A small gearmotor tilts the camera hood of an underwater crawler. This is the dry can behind its lid. Distances run inboard from the inner face of the plate that carries it.

- Plate: 8 mm thick, with a 30.2 mm hole on the motor's axis and three M3 screws on a 38 mm circle, one of them opposite the gland. Outside it there is room to -36 mm.
- Lid: flange at 42 mm, 54 across, four M3 screws on a 47 mm circle, at 45 degrees to fore and aft. Its spigot is 39.94 across and 9 long, with an O-ring of 1.5 mm cord in a 37.6 mm groove.
- Motor, held by the lid: 22 across from -29 to 19 mm, then a 24 mm gearhead. A plug 4 mm thick sits on the gearhead's side, and its wires turn round it.
- Cable gland: M10 x 1, 16 mm seat, at 23 mm, pointing rearward and 50 degrees down.
- Cable plugs pass 24 mm behind the axis.
- 0.3 MPa outside, salt water. 60 a year.

The motor is longer than the space inboard of the plate, so the can goes through it. A tail 29.8 mm across and 34 long fills the plate's hole, and a 54 mm collar is screwed against the plate's face. Both are turned from one 6061-T6 slug and anodised.

The tail's 26 mm bore leaves 2 mm round the motor and 2 mm behind it, with a 3 mm floor. In the collar the bore opens to 40 mm, which makes a wiring room round the gearhead. That bore also takes the lid: the gap over the groove is 1.2 mm, a 20% squeeze on 1.5 mm cord. The mouth opens to 41 mm to lead the O-ring in.

A round collar would reach 27 mm behind the axis, into the way of the cable plugs. Two flats, 46 mm apart, bring it back to 23 and still leave 3 mm of wall. The gland has a milled seat of its own, and all M3 holes are blind, so none can leak.

The model, in CadQuery:

```python
"""Pod housing. The plate's inner face is at z = -59; z runs inboard, and x points out through the gland."""

import cadquery as cq

PITCH = {2.5: 0.45, 3: 0.5, 4: 0.7, 5: 0.8, 6: 1, 8: 1.25}
EDGE = 0.5  # lead-in on shafts and bores

GLAND_M, GLAND_SEAT = 10, 16
CHEEK_X = 59
POD_FLOOR = -90
POD_MOUTH = -17
POD_TAIL, POD_BORE, POD_COLLAR = (30, 34), 26, 54  # the tail passes through the plate, and the collar is screwed to it
POD_ROOM, POD_ROOM_X, POD_FLATS = 40, -46, 46  # the wiring room lies in the collar, whose flats let the cable plugs pass
POD_GLAND_X, POD_GLAND_FLAT, POD_TURN = -36, 25.7, -50  # the gland points rearward and down

TAIL_R = (POD_TAIL[0] - 0.2) / 2
TAIL_END = -CHEEK_X - POD_TAIL[1]
COLLAR_R = POD_COLLAR / 2

POD_OUTSIDE = [
    (0, TAIL_END),
    (TAIL_R - EDGE, TAIL_END),
    (TAIL_R, TAIL_END + EDGE),
    (TAIL_R, -CHEEK_X),
    (COLLAR_R - EDGE, -CHEEK_X),
    (COLLAR_R, -CHEEK_X + EDGE),
    (COLLAR_R, POD_MOUTH - EDGE),
    (COLLAR_R - EDGE, POD_MOUTH),
]
POD_INSIDE = [
    (POD_ROOM / 2 + 0.5, POD_MOUTH),
    (POD_ROOM / 2, POD_MOUTH - 1.5),
    (POD_ROOM / 2, POD_ROOM_X),
    (POD_BORE / 2 + 1, POD_ROOM_X),
    (POD_BORE / 2, POD_ROOM_X - 1),
    (POD_BORE / 2, POD_FLOOR),
    (0, POD_FLOOR),
]


def tapped(m, z, depth, count, circle, first):
    """A ring of blind threads from z on, upward or, with a negative depth, downward.
    A blind thread is drilled three pitches deeper than it is tapped."""
    way = 1 if depth > 0 else -1
    ring = cq.Workplane("XY", origin=(0, 0, z)).polarArray(circle / 2, first, 360, count)
    thread = ring.circle(m / 2).extrude(depth)
    core = (
        cq.Workplane("XY", origin=(0, 0, z))
        .polarArray(circle / 2, first, 360, count)
        .circle((m - PITCH[m]) / 2)
        .extrude(depth + way * 3 * PITCH[m])
    )
    return thread.union(core)


pod = cq.Workplane("XZ").polyline(POD_OUTSIDE + POD_INSIDE).close().revolve(360, (0, 0, 0), (0, 1, 0))

# Gland seat and thread
gland = cq.Workplane("YZ", origin=(POD_GLAND_FLAT, 0, POD_GLAND_X))
pod = pod.cut(gland.circle(GLAND_SEAT / 2).extrude(POD_COLLAR - POD_GLAND_FLAT))
pod = pod.cut(gland.circle(GLAND_M / 2).extrude(-6.5))

# Two flats on the collar
pod = pod.cut(
    cq.Workplane("XY", origin=(0, 0, -CHEEK_X))
    .polarArray(POD_FLATS, -POD_TURN, 360, 2)
    .rect(POD_FLATS, 2 * POD_FLATS)
    .extrude(POD_MOUTH + CHEEK_X)
)

# Screws in the mouth and feet against the plate
pod = pod.cut(tapped(3, POD_MOUTH, -8, 4, 47, 45 - POD_TURN))
pod = pod.cut(tapped(3, -CHEEK_X, 9, 3, 38, 60))

result = pod
```
